In each arm joint of a small robot, one bearing holds the driven limb. Something has to keep that bearing's outer ring tight against the shoulder in its housing, and let us take it apart again.

The bearing is a crossed roller type, 20 x 31 x 5 mm; its rings meet at 25.5 mm diameter. The inner ring turns, the outer one stands still and sits 0.3 mm proud of its seat. The housing continues past the bearing with an internal thread, M32 x 0.5.

A hub flange, 23 mm across, turns in the middle. The moving limb passes 3.9 mm from the bearing's face.

The worst load is a tipping moment of about 7 N m on the bearing, when a shoulder runs into its end stop while its second drive gives its peak. The joint is greased and used indoors. Six joints a robot, 30 a year.

Only 3.9 mm lie between bearing and limb, too little for a flange with screws. A threaded ring fits: 3.4 mm high, with M32 × 0.5 outside, it leaves 0.5 mm to the limb.

It may touch only the standing ring. Its face therefore bears from 26 mm diameter outward, and inside that it is cut back by 0.5 mm, clear of the inner ring. The 24 mm bore clears the turning flange by 0.5 mm all round. Because the bearing stands proud of its seat, the ring clamps the bearing and not the housing.

The tipping moment presses on one side with about 7 / 0.0285 = 250 N. Some five turns of thread carry that with ease, so aluminium 6061-T6 is enough.

Four 1.6 mm holes, 2 mm deep, take a pin spanner. They sit on a 27.7 mm circle, midway between bore and thread.

The ring is turned from bar, so face and thread are cut true to each other. The holes are drilled in a jig.

CAD program (FreeCAD, mm):

```python
"""Arm retaining ring. Its upper face bears on the bearing's face, at z = -29.1; the limb lies below."""

import FreeCAD as App
import Part
from FreeCAD import Vector
import math

LEAD = 0.4
long = 22.1
ring, ring_wide = 31, 5
shoulder, disc, out, flange = 27.5, 2, 33, 23
RING_STEP = 1
SPANNER_HOLE, SPANNER_DEEP = 1.6, 2  # for the pin spanner that tightens them


def around(circle, angles):
    return [(circle / 2 * math.cos(math.radians(a)), circle / 2 * math.sin(math.radians(a))) for a in angles]


def turned(profile):
    """The solid revolved about z, from corners (diameter, z)."""
    points = [Vector(d / 2, 0, z) for d, z in profile]
    face = Part.Face(Part.makePolygon(points + points[:1]))
    return face.revolve(Vector(0, 0, 0), Vector(0, 0, 1), 360)


low = -long - disc - ring_wide
# The retaining ring's thread: its diameter, and where it ends
major, end = ring + RING_STEP, 0.5 - out
land, bore = shoulder - 1.5, flange + 1

body = turned([(land, low), (major - 2 * LEAD, low), (major, low - LEAD), (major, end),
               (bore, end), (bore, low - 0.5), (land, low - 0.5)])
holes = [Part.makeCylinder(SPANNER_HOLE / 2, SPANNER_DEEP, Vector(x, y, end))
         for x, y in around((flange + ring + 1.4) / 2, range(0, 360, 90))]

result = body.cut(holes)
Part.show(result)
```
